Torque for a turntable's tilting cradle enters through this shaft: 23 N m at peak, with 210 N of radial load, at 50 rpm. Distances run outward from the cradle's seat.

The cradle has a 40 bore, six M5 threads on a 56 circle from 30° and a 4 mm dowel at radius 28, 180°. Fixed metal leaves a 72 bore out to 11, then 49. A 40 × 52 × 7 bearing sits at 15 to 22, and a loose spacer follows it.

The motor's rotor hub, bore 40, covers 28 to 62 and seats on the shaft's end. It has six M4 screws on a 32 circle from 30°, a 4 mm dowel at 0°, and jacking screws at 120° and 300° that push on the end face. A 16 mm pin on the hub's axis reaches in to −7.5. It must guide the rotor past its stator, 0.6 mm away all round.

Indoors; 60 a year.

Tempered 42CrMo4 bar is turned, then ground on the pilot and the bearing journal. The journal is 40.01, a light press for the bearing's inner ring; beyond it the shaft drops to 39.95, so the rotor hub slides on.

The outer 25 mm of the bore is a 16.2 guide land. The pin has 0.1 mm of play each side in it, well inside the 0.6 mm magnetic gap. Behind the land the bore opens to 24, so the pin rubs only where it guides.

The small guide bore also leaves nearly 12 mm of wall at the end, with room for the M4 threads, the dowel and plain metal for the jacking screws. If the dowel alone carried 23 N m at radius 16, it would see 1,440 N, or 114 MPa in shear.

The M5 heads are sunk 5.5 into the 10 mm flange, because fixed metal begins 1 mm beyond it.

The part in CadQuery (millimetres):

```python
"""Right trunnion."""

import math
import cadquery as cq

PITCH, TAP_DRILL = 0.7, 3.3  # M4
CLEARANCE, COUNTERBORE = 5.5, 9.5  # M5
DRILL_POINT, REAM_STOCK, REAM_RUN_OUT = 140, 0.2, 1.5
SLIP = 0.02
EASY = 0.05
PIN_PRESS = 0.02
RACE_PRESS = 0.01
LEAD_IN = 0.5


def polar(r, angle):
    return (r * math.cos(math.radians(angle)), r * math.sin(math.radians(angle)))


def circle_of(d, count, start=0):
    return [polar(d / 2, start + 360 * k / count) for k in range(count)]


SEAT_OUT = 188
CHEEK_BORE = 40
FLOAT_BEARING = (40, 52, 7, 3, 28)
SHAFT_BORE = 24
FLANGE_D, FLANGE_T, PILOT_L = 70, 10, 5
TRUNNION_SCREWS, TRUNNION_PIN = circle_of(56, 6, 30), [(-28, 0)]
RIGHT_RACE = 203
RIGHT_END = 250
FLOAT_LAND, FLOAT_JOURNAL_END = 43.5, RIGHT_RACE + FLOAT_BEARING[2] + 1
FLOAT_JOURNAL, HUB_SEAT = FLOAT_BEARING[0] + RACE_PRESS, FLOAT_BEARING[0] - EASY
TILT_HUB_SCREWS = circle_of(32, 6, 30)
TILT_HUB_PIN = [(16, 0)]
GUIDE_BORE = 16.2
GUIDE_LAND = 25


def outline(points):
    """(diameter, z) corners of a turned section; a third figure chamfers that corner."""
    out = []
    for k, (d, z, *edge) in enumerate(points):
        if not edge:
            out.append((d / 2, z))
            continue
        for other in (points[k - 1], points[(k + 1) % len(points)]):
            run = math.hypot((other[0] - d) / 2, other[1] - z)
            out.append((d / 2 + (other[0] - d) / 2 * edge[0] / run, z + (other[1] - z) * edge[0] / run))
    return out


def turned(points):
    return cq.Workplane("XZ").polyline(outline(points)).close().revolve(360, (0, 0, 0), (0, 1, 0))


def blind_hole(size, depth, bore, drilled):
    """A tapped or reamed hole with its mouth at the origin, and the drill's point below it."""
    point = bore / 2 / math.tan(math.radians(DRILL_POINT / 2))
    return turned([(0, 0), (size, 0), (size, -depth), (bore, -depth), (bore, -drilled), (0, -drilled - point)])


TRUNNION_FLANGE = [
    (CHEEK_BORE - SLIP, SEAT_OUT - PILOT_L, LEAD_IN),
    (CHEEK_BORE - SLIP, SEAT_OUT),
    (FLANGE_D, SEAT_OUT, LEAD_IN),
    (FLANGE_D, SEAT_OUT + FLANGE_T, LEAD_IN),
]
RIGHT_TRUNNION = [
    *TRUNNION_FLANGE,
    (FLOAT_LAND, SEAT_OUT + FLANGE_T),
    (FLOAT_LAND, RIGHT_RACE),
    (FLOAT_JOURNAL, RIGHT_RACE),
    (FLOAT_JOURNAL, FLOAT_JOURNAL_END),
    (HUB_SEAT, FLOAT_JOURNAL_END + 1),
    (HUB_SEAT, RIGHT_END, LEAD_IN),
    (GUIDE_BORE, RIGHT_END, 1),
    (GUIDE_BORE, RIGHT_END - GUIDE_LAND, LEAD_IN),
    (SHAFT_BORE, RIGHT_END - GUIDE_LAND),
    (SHAFT_BORE, SEAT_OUT - PILOT_L, LEAD_IN),
]
RIGHT_TRUNNION_END = blind_hole(4, 9, TAP_DRILL, 9 + 3 * PITCH)
RIGHT_TRUNNION_PIN = blind_hole(4 - PIN_PRESS, 6, 4 - REAM_STOCK, 6 + REAM_RUN_OUT)

result = turned(RIGHT_TRUNNION).translate((0, 0, -SEAT_OUT))

# flange screws and dowel
result = (
    result.copyWorkplane(cq.Workplane("XY", origin=(0, 0, FLANGE_T)))
    .pushPoints(TRUNNION_SCREWS)
    .cboreHole(CLEARANCE, COUNTERBORE, 5.5)
)
result = (
    result.copyWorkplane(cq.Workplane("XY", origin=(0, 0, FLANGE_T)))
    .pushPoints(TRUNNION_PIN)
    .hole(4 + SLIP)
)

# tilt hub screws and pin
for x, y in TILT_HUB_SCREWS:
    result = result.cut(RIGHT_TRUNNION_END.translate((x, y, RIGHT_END - SEAT_OUT)))
for x, y in TILT_HUB_PIN:
    result = result.cut(RIGHT_TRUNNION_PIN.translate((x, y, RIGHT_END - SEAT_OUT)))
```
